The padded top of a treatment table needs a firm base that foam can be glued to and a vinyl cover fixed to.

- It rests on five cross ties, 40 mm wide, centred at -900, -360, 55, 470 and 885 mm from the table's middle.
- Four M6 screws come up through the ties at -360 and 470 mm, 260 mm to each side. They meet tee nuts with 7.5 mm barrels, 12 mm long, set from above.
- The finished mattress, cover included, is 1,938 x 616 mm with 16 mm corners. The cover is 1 mm thick and turns 20 mm under the edge.
- The underside must still sit flat on the ties.
- A 150 kg person may sit between any two ties.
- 200 a year.

Staples, glue and tee nuts all hold well in plywood, and a sheet of it spans the ties without a frame. The longest span is 540 mm. A seated 1,500 N gives 1,500 x 540 / 4 = 202 N m; on 400 mm of the board's width, 15 mm of thickness keeps that to 13.5 MPa. The same 15 mm holds the 12 mm barrels of the tee nuts.

The outline is 1,936 x 614 mm with 15 mm corners, one cover thickness inside the finished size all round. Without a recess the turned-under cloth would lift the board off the ties, so a 1 mm deep rebate runs round the underside. It is 21 mm wide, for the 20 mm hem and a little slack. The middle then bears directly on the steel.

Outline, rebate and the four 7.5 mm holes are all routed with the underside up, in one clamping.

The model, in CadQuery:

```python
"""Mattress board."""

import cadquery as cq

SIDES = (-1, 1)
TIE_W = 40
CLOTH, HEM = 1, 20
MATTRESS_L = 1938
MATTRESS_W = 616
MATTRESS_CORNER = 16
BOARD_T = 15
BOARD_SCREW_Y, TEE_D = 260, 7.5
BAR_X = -630
SILL_L = 500
TIE_X = (BAR_X - (SILL_L + TIE_W) / 2, BAR_X + (SILL_L + TIE_W) / 2, 55, 470, 885)
BOARD_SCREWS = [(x, s * BOARD_SCREW_Y) for x in TIE_X[1::2] for s in SIDES]


def rounded(length, width, radius, thickness, z=0):
    return (
        cq.Workplane("XY", origin=(0, 0, z))
        .rect(length, width)
        .extrude(thickness)
        .edges("|Z")
        .fillet(radius)
    )


REBATE = HEM + 2

board = (
    rounded(MATTRESS_L - 2 * CLOTH, MATTRESS_W - 2 * CLOTH, MATTRESS_CORNER - CLOTH, BOARD_T - CLOTH, CLOTH)
    .union(rounded(MATTRESS_L - 2 * REBATE, MATTRESS_W - 2 * REBATE, 5, CLOTH))
    .faces(">Z")
    .workplane(origin=(0, 0, 0))
    .pushPoints(BOARD_SCREWS)
    .hole(TEE_D)
)

result = board
```
